A gas-loaded oil cylinder helps hold up a heavy robot's arm. We need its rod, which only ever pulls: 92 kN with the cylinder short and up to 128 kN with it long, over a stroke of 252 mm.

Distances are from the cylinder's rear pivot, with the cylinder at its shortest. The piston's shoulder is at 173 mm, and behind it the piston has an M30 × 2 thread 40 mm long. In front of it, a socket in the piston takes the rod's body: it is 40.05 mm wide and 12 mm deep, with an O-ring. The eye's shoulder is at 639 mm, and beyond it the eye is threaded M30 × 2, 46 mm deep. Between them the rod slides through a seal and a guide ring made for 40 mm, with oil at 250 bar on the inner side. A bellows covers the outer end.

The robot makes a lift every 30 seconds for two shifts a day. Plan for 400 rods a year.

The rod is never pushed, so it can't buckle, and its thinnest place decides. That is the relief groove beside each thread, 27 mm across: 128,000 / 573 = 223 MPa. The load never drops to zero in service. It varies between 160 and 223 MPa there, which 42CrMo4 bears with room for the notch.

The body is 40 mm thick and 466 mm long between its shoulders. Each end is 40 mm long: 35 mm of M30 × 2, and a groove 5 mm wide so that the thread runs out and the shoulder seats flat. The grooves' inner corners have a radius of 1 mm, which keeps the stress there to about 2.5 times the plain one. At square corners it would be far higher, and a crack could start as the load varies. At the shoulders the radius reaches 29 mm across. The piston's thread is countersunk and clears it; the eye's designer is asked for a countersink 31 mm across at the mouth of the eye's thread.

The rod is turned, then ground along its whole body, for the seal and for the piston's socket; 40 mm is its size with the chrome on. It gets 20 µm of hard chrome against wear and rust. The threads are masked, since chrome would spoil their fit.

The part in OpenSCAD (millimetres):

```openscad
// Piston rod, along z: the piston's shoulder is at 0, which is 173 from the cylinder's rear pivot at its shortest, and the eye is toward +z.

$fn = 96;

LEAD = 0.8;

ROD_D = 40;
ROD_LENGTH = 466;
ROD_THREAD = 30;

// the grooves' inner corners are rounded, so that no crack starts there
ROD_ENDS = 40;
ROD_RELIEF = 5;
ROD_CORNER = 1;

// Half of the rod's section as (radius, z), with a lead-in on each edge
module rod_blank() {
    thread = ROD_THREAD / 2;
    r = ROD_D / 2;
    top = ROD_LENGTH + ROD_ENDS;
    polygon([
        [0, -ROD_ENDS],
        [thread - LEAD, -ROD_ENDS],
        [thread, -ROD_ENDS + LEAD],
        [thread, 0],
        [r - LEAD, 0],
        [r, LEAD],
        [r, ROD_LENGTH - LEAD],
        [r - LEAD, ROD_LENGTH],
        [thread, ROD_LENGTH],
        [thread, top - LEAD],
        [thread - LEAD, top],
        [0, top]
    ]);
}

// Section of a relief groove down to diameter d, from z = low upward
module groove(d, low) {
    translate([d / 2, low])
        offset(r = ROD_CORNER)
            offset(delta = -ROD_CORNER)
                square([ROD_D, ROD_RELIEF]);
}

rotate_extrude()
    difference() {
        rod_blank();
        for (low = [-ROD_RELIEF, ROD_LENGTH])
            groove(ROD_THREAD - 3, low);
    }
```
